Behind a plush cat's padded face sits this front half of a hard skull, 20,000 a year; the datum is the skull's centre on the joint with the rear half, x sideways, y up, z out of the face. Through the fur it must hold two eyes at (±24, 6), on flats at z 46.6 with stems 12 × 8.6 mm, 4.6 mm deep, and a nose at (0, −13.2), z 59.6, with a stem 5 × 3.4 mm, 6 mm deep, each against a 90 N pull; a mouth has 1.6 mm pegs at (±4, −32.6), a microphone in an 8.4 mm rubber boot sits at (0, 24), and ears are screwed on at (±41.8, 35), each by a 2 mm tab whose 7.7 × 5 mm eyelet leans 22° outward from upright. The leads of three touch electrodes on the padding pass out at (0, 34) and (±34, −12). Below, both halves close round a neck groove 28 mm across, from y −51 to −41 with 8° coned faces and, on the joint at each side, a key 3 mm wide and 2.2 mm proud that stops the head turning, and pass on a 100 N push on the head.

A ball is stiff for its weight and gives the padding an even bed, so the shell is part of a sphere of 48 mm radius, 2.4 mm thick, in ABS. Its centre lies 3 mm behind the joint, so the wall already leans 3.6° there and leaves the mould freely.

Eyes and nose get sockets instead of holes in a thin wall. Each eye has a 24 mm flat to clamp cloth on, and a socket whose 34 mm perimeter and 4.6 mm depth bring 90 N down to 0.6 MPa on the cement. A 5.8 mm hole in its floor clears the head of the eye's screw. A raised muzzle, 21 × 36 mm, carries nose and mouth.

The ear screws pass through lugs at the joint, and two more lugs at the jaw clamp the halves. A lip centres them. Half a collar with coned faces closes in the neck's groove. The microphone's boot is gripped in a tube behind a 2.4 mm sound hole.

The part in build123d (millimetres):

```python
"""Skull front."""

import math
from functools import cache
from build123d import *

EYE_X, EYE_Z, NOSE_Z, MOUTH_Z = 24, 163, 143, 125
EYE_SEAT, EYE_SEAT_D = 46.6, 24  # flats of the skull that the face is glued to, ahead of the head's axis
MUZZLE_SEAT, MUZZLE_Z, MUZZLE_SIZE = 59.6, 134.5, (10.5, 18)
WALL, DRAFT, PIN_DRAFT = 2.0, 1.0, 0.6
PILOT = 2.1
CLEAR = 2.9
BOSS = 5.8
LUG, LUG_WIDTH, LUG_BOSS, GUSSET = 2.8, 8, 9, 1.8  # screw lugs outside the shells' seams, and the ribs that brace them
LIP = 1.8
LIP_PLAY = 0.2
NECK_D = 28
COLLAR_Z = (106, 116)
COLLAR_D = 36
COLLAR_CONE = 8
KEY = 3
SKULL_Z, SKULL_R, SKULL_WALL, SKULL_BACKSET = 157, 48, 2.4, 3
SKULL_LIP_END = -36  # the lip that centres the halves ends above the collar
EYE_STEM, NOSE_STEM, NOSE_STEM_Y, STEM_PLAY, STEM_TAPER, SOCKET_WALL = (12, 8.6, 4, 4.6), (5, 3.4, 1.4, 6), 0.8, 0.05, 0.1, 1.6
PEG_D, MOUTH_PEGS = 1.6, [(-4, -0.55), (4, -0.55)]
EAR_RADIUS, EAR_ANGLE, EAR_LEAN, EAR_TAB, EAR_SPIGOT = 54.5, 40, 22, 2, (7.5, 4.8)
JAW_RADIUS, JAW_ANGLE = 52.5, -32
MIC_Y = 24
MIC_SEAT = 32
BOOT_D = 8.4
BOOT_GRIP = 0.3
LEAD_HOLES = {"crown": (0, 34), "left cheek": (34, -12), "right cheek": (-34, -12)}  # the electrodes' leads leave the skull here
RUN = 0.2
CUT = Mode.SUBTRACT
ON_BASE = (Align.CENTER, Align.CENTER, Align.MIN)


def tan(degrees):
    return math.tan(math.radians(degrees))


def polar(radius, degrees):
    return radius * math.cos(math.radians(degrees)), radius * math.sin(math.radians(degrees))


def peg(d, root, tip, draft=DRAFT, mode=Mode.ADD):
    """A round boss or cored hole from height root to tip, d across at its tip."""
    radii = (d / 2 + abs(tip - root) * tan(draft), d / 2)[::1 if tip > root else -1]
    with Locations((0, 0, min(root, tip))):
        if draft:
            Cone(*radii, abs(tip - root), align=ON_BASE, mode=mode)
        else:
            Cylinder(d / 2, abs(tip - root), align=ON_BASE, mode=mode)


def bore(d, z0, z1, mode=CUT):
    peg(d, z0, z1, 0, mode)


def pilot(mouth, floor, mode=CUT):
    """A cored hole for a tapping screw."""
    peg(PILOT - 2 * abs(floor - mouth) * tan(PIN_DRAFT), mouth, floor, PIN_DRAFT, mode)


def drafted(sketch, root, tip, draft=DRAFT, mode=Mode.ADD):
    """The sketch, extruded from height root to tip; it narrows by the draft."""
    for face in sketch.faces():
        face = face if face.normal_at().Z > 0 else -face
        solid = Solid.extrude_taper(face, (0, 0, abs(tip - root)), draft) if draft else Solid.extrude(face, (0, 0, abs(tip - root)))
        add(Pos(0, 0, root) * (solid if tip > root else solid.mirror(Plane.XY)), mode=mode)


def oblong(x0, x1, y0, y1, radius=0.0):
    face = Face.make_rect(x1 - x0, y1 - y0).translate(((x0 + x1) / 2, (y0 + y1) / 2))
    return face.fillet_2d(radius, face.vertices()) if radius else face


def gussets(width, *outline):
    """A rib along each edge of a lug that points to +x; the outline gives heights, and how far out the ribs reach at each."""
    def level(way, z, reach):
        lean = abs(z) * tan(PIN_DRAFT)
        return oblong(outline[-1][1] - 1, reach, *sorted((way * (width / 2 - 0.2 - lean), way * (width / 2 - 0.2 - GUSSET + lean)))).outer_wire().translate((0, 0, z))

    add([Solid.make_loft([level(way, *step) for step in outline], ruled=True) for way in (1, -1)])


def stem_outline(stem, grow=0.0):
    width, height, radius, _ = stem
    return oblong(-width / 2 - grow, width / 2 + grow, -height / 2 - grow, height / 2 + grow, radius + grow)


def about_neck(*profile, mode):
    """A profile of (radius, height in the head), turned about the neck's axis in the skull's frame."""
    add(Solid.revolve(Face(Wire.make_polygon([(r, z - SKULL_Z) for r, z in profile])), 360, Axis.Y).rotate(Axis.Y, 90), mode=mode)


def ear_place(way):
    """An ear's eyelet on the skull; x runs toward its tip."""
    x, y = polar(EAR_RADIUS, EAR_ANGLE)
    return Location((way * x, y), 90 - way * EAR_LEAN)


def skull_lugs():
    x, y = polar(JAW_RADIUS, JAW_ANGLE)
    return [ear_place(way) for way in (1, -1)] + [Location((way * x, y), 90 - way * (90 - JAW_ANGLE)) for way in (1, -1)]


def muzzle(root, tip, inset, mode=Mode.ADD):
    grow = (tip - root) * tan(3)
    add(Solid.make_loft([Wire.make_ellipse(*(a - inset + more for a in MUZZLE_SIZE[::-1]), Plane((0, MUZZLE_Z - SKULL_Z, z), x_dir=(0, 1, 0), z_dir=(0, 0, 1))) for z, more in ((root, grow), (tip, 0))]), mode=mode)


def face_sockets():
    """Places on the skull, each with its stem and the height of its seat."""
    return [((way * EYE_X, EYE_Z - SKULL_Z), EYE_STEM, EYE_SEAT) for way in (1, -1)] + [((0, NOSE_Z + NOSE_STEM_Y - SKULL_Z), NOSE_STEM, MUZZLE_SEAT)]


def stem_body(stem, *levels, mode=Mode.ADD):
    """A stem or its socket, through levels of (growth, height)."""
    add(Solid.make_loft([stem_outline(stem, grow).outer_wire().translate((0, 0, z)) for grow, z in levels], ruled=True), mode=mode)


def skull_lip(play):
    """The outline of the front half's lip, and with play, of its rebate in the back half."""
    return Face(Wire.make_circle(SKULL_R - SKULL_WALL / 2 - LIP_PLAY + play)) & oblong(-SKULL_R, SKULL_R, SKULL_LIP_END - play, SKULL_R)


@cache
def skull_form(front):
    """A half of the skull as a solid, on z = 0; the back half is turned over to fit."""
    low, r = COLLAR_Z[0], NECK_D / 2
    with BuildPart() as form:
        with Locations((0, 0, -SKULL_BACKSET)):
            Sphere(SKULL_R, rotation=(0, 0, -90))
        about_neck((0, low - r * tan(2)), (COLLAR_D / 2, low + (COLLAR_D / 2 - r) * tan(2)), (COLLAR_D / 2, low + 14), (0, low + 14), mode=Mode.ADD)
        split(bisect_by=Plane.XY)
        with Locations(skull_lugs()):
            drafted(oblong(-14, 5, -LUG_WIDTH / 2, LUG_WIDTH / 2, 3), 0, LUG, 2)
        if front:
            with Locations(skull_lugs()[:2]):
                drafted(oblong(-EAR_SPIGOT[0] / 2, EAR_SPIGOT[0] / 2, -EAR_SPIGOT[1] / 2, EAR_SPIGOT[1] / 2, 2), LUG, LUG + EAR_TAB - 0.1, 2)
            with Locations(skull_lugs()):
                bore(CLEAR, -1, 6)
            drafted(skull_lip(0), 0, -LIP, 0)
            muzzle(12, MUZZLE_SEAT, 0)
            for at, stem, seat in face_sockets():
                with Locations(at):
                    if stem is EYE_STEM:
                        peg(EYE_SEAT_D, 18, seat, 3)
                        bore(BOSS, seat - stem[3] - SOCKET_WALL - 0.5, seat)  # for the head of the eye's screw
                    stem_body(stem, (0.6, seat + 0.2), (STEM_PLAY, seat - 0.4), (STEM_PLAY - STEM_TAPER, seat - stem[3]), mode=CUT)
            with Locations([(x, MOUTH_Z - SKULL_Z + y) for x, y in MOUTH_PEGS]):
                bore(PEG_D + RUN, MUZZLE_SEAT - WALL - 0.5, MUZZLE_SEAT + 1)
            with Locations((0, MIC_Y), *LEAD_HOLES.values()):
                bore(2.4, 22, SKULL_R)
        else:
            with Locations(skull_lugs()):
                gussets(LUG_WIDTH, (1, 1), (LUG_BOSS - 0.5, 0.6), (17, -16))
                peg(BOSS, 1, LUG_BOSS)
                pilot(-0.1, LUG_BOSS - 1.5)
    return form.part


@cache
def skull_room(front):
    low, high, r = *COLLAR_Z, NECK_D / 2 + 0.1
    with BuildPart() as room:
        with Locations((0, 0, -SKULL_BACKSET)):
            Sphere(SKULL_R - SKULL_WALL, rotation=(0, 0, -90))
        about_neck((0, high - r * tan(COLLAR_CONE)), (30, high + (30 - r) * tan(COLLAR_CONE)), (30, low - 10), (0, low - 10), mode=CUT)
        about_neck((0, low - 10), (r, low - 10), (r, high + 3), (0, high + 3), mode=Mode.ADD)
        with Locations((0, (low + high) / 2 - SKULL_Z, -LIP - 0.5)):  # notches for the neck's keys
            Box(NECK_D + 4.8, high - low + 3, KEY / 2 + LIP + 0.6, align=ON_BASE)
        split(bisect_by=Plane.XY.offset(-LIP - 0.5))
        if not front:
            drafted(skull_lip(LIP_PLAY), -1, LIP + 0.2, 0)
        else:
            muzzle(8, MUZZLE_SEAT - WALL, WALL)
            for at, stem, seat in face_sockets():
                with Locations(at):
                    if stem is EYE_STEM:
                        peg(EYE_SEAT_D - 2 * WALL, 16, seat - WALL, 3)
                    stem_body(stem, (SOCKET_WALL, seat - WALL / 2), (SOCKET_WALL - STEM_TAPER, seat - stem[3] - SOCKET_WALL), mode=CUT)
            with Locations((0, MIC_Y)):
                peg(BOOT_D + 3, SKULL_R, MIC_SEAT - 4.5, mode=CUT)
                peg(BOOT_D - BOOT_GRIP, MIC_SEAT - 5, MIC_SEAT, 0)
                peg(5, MIC_SEAT - 1, MIC_SEAT + 2.5)
    return room.part


front = True

with BuildPart() as half:
    add(skull_form(front))
    add(skull_room(front), mode=CUT)

result = half.part
```
